Background: a robot's laser scanner looks out through a slot between its covers and its load deck. The slot runs from 227 to 252 mm above the floor. The scanner's carrier plate has its upper face at 194 mm, too low by itself. Design what goes between them.

- Scanner: 115 g, base 56 mm square, four M3 threads 7 mm deep on a 40 mm square. Its beam leaves 26 to 41 mm above its base.
- Carrier: 4 mm thick, with the same four holes. M3 x 20 screws come up through it.
- A cable drops from the middle of the base through a snap-in bush in the carrier. The bush's barbs stand 2 mm above the carrier and are 19 mm across.
- For service the carrier is lowered, and the scanner and this part come down with it through a 58 mm square opening, with corners of 6 mm radius, in the plate above the carrier.
- 1,000 a year.

The beam clears both edges of the slot if the scanner is raised by 7 to 17 mm. Plate of 12 mm lies near the middle of that range: the beam then runs from 232 to 247 mm, 5 mm above the covers and 5 mm below the deck.

One block is simpler than four loose spacers, which would have to be held while the screws are started. It is laser-cut from 6061 aluminium, and weighs under 90 g. The outline is 56 mm square, as the scanner's base is, with 6 mm corners, so it passes the opening with 1 mm to spare on each side.

A 24 mm hole in the middle clears the cable bush's barbs. The four 3.4 mm holes are drilled. An M3 x 20 screw passes 4 mm of carrier and 12 mm here, and has 4 mm left in the scanner's thread. Tumbling finishes it.

CAD program (CadQuery, mm):

```python
"""Lidar riser. z = 0 is its underside, which lies on the carrier, 194 above the floor."""

import cadquery as cq

CLEAR = {3: 3.4, 4: 4.5, 5: 5.5, 6: 6.6, 8: 9}  # ISO 273, medium
LIDAR_BASE = 56
LIDAR_HOLES = (40, 40)
RISER_T = 12
WAY_D = 18  # holes for cable bushes


riser = (
    cq.Workplane("XY")
    .box(LIDAR_BASE, LIDAR_BASE, RISER_T, centered=(True, True, False))
    .edges("|Z")
    .fillet(6)
    .faces(">Z")
    .workplane()
    .hole(WAY_D + 2 * 3)
    .rarray(*LIDAR_HOLES, 2, 2)
    .hole(CLEAR[3])
)

result = riser
```
